To set the fuel level in a carburetor, a mechanic turns a threaded valve seat with a 5/8 in spanner, through this part. The seat has a 9.525 mm thread with two flats 7.9 mm apart on its upper end. That end stands 4 mm above the bowl's boss and must be free to move 1 mm up or down. A fibre washer, 9.7 x 16 mm and 0.71 mm thick when squeezed, lies on the boss below the part; another, 9.7 x 14 mm and equally thick, lies on top. An M6 screw in the seat, with a 14.5 mm head, then clamps the stack and must never bottom on the seat itself. Petrol may seep up the thread, so both faces have to seal. 60,000 are needed each year.

The part turns the seat but lets it slide, so it needs a hole with two flats and no thread. That hole would take a broach in bar stock; die-cast zinc gives it, and the hexagon, to size in one shot. The hole is 8.1 mm over its flats, which leaves 0.2 mm of play on the seat.

Height follows from the clamping. With the seat 1 mm up, its end is 5 mm above the boss. Two squeezed washers and a 4 mm nut bring the screw's head to 5.42 mm, so 0.42 mm remains and the screw always clamps the nut. With the seat 1 mm down, the flats still reach 2.3 mm into the hole.

The hexagon measures 15.9 mm for the spanner. Its corners are bevelled top and bottom, which leaves round, flat faces of 15.4 mm for the washers to seal on.

CAD program (OpenSCAD, mm):

```openscad
// Adjusting nut. z = 0 is at half its height, 2.71 mm above the bowl's boss.

$fn = 96;

SEAT_THREAD = [9.525, 0.794];
SEAT_FLATS = 7.9;
NUT_FLATS = 15.9;
NUT_H = 4;
EPS = 0.01;

// Makes the cutter for a hole with two flats.
module keyhole(d, flats, height, play = 0.06) {
    linear_extrude(height, center = true)
        intersection() {
            circle(d = d + play);
            square([2 * d, flats + play], center = true);
        }
}

// Revolves a profile, closed along its axis, about z.
module turned(profile) {
    points = concat(
        [[0, profile[0][1]]],
        profile,
        [[0, profile[len(profile) - 1][1]]]
    );
    rotate_extrude()
        polygon(points);
}

module nut() {
    intersection() {
        difference() {
            cylinder(d = NUT_FLATS / cos(30), h = NUT_H, center = true, $fn = 6);
            keyhole(SEAT_THREAD[0], SEAT_FLATS, NUT_H + 2 * EPS, play = 0.2);
        }
        turned([[7.7, -NUT_H / 2], [9.4, -1], [9.4, 1], [7.7, NUT_H / 2]]);
    }
}

nut();
```
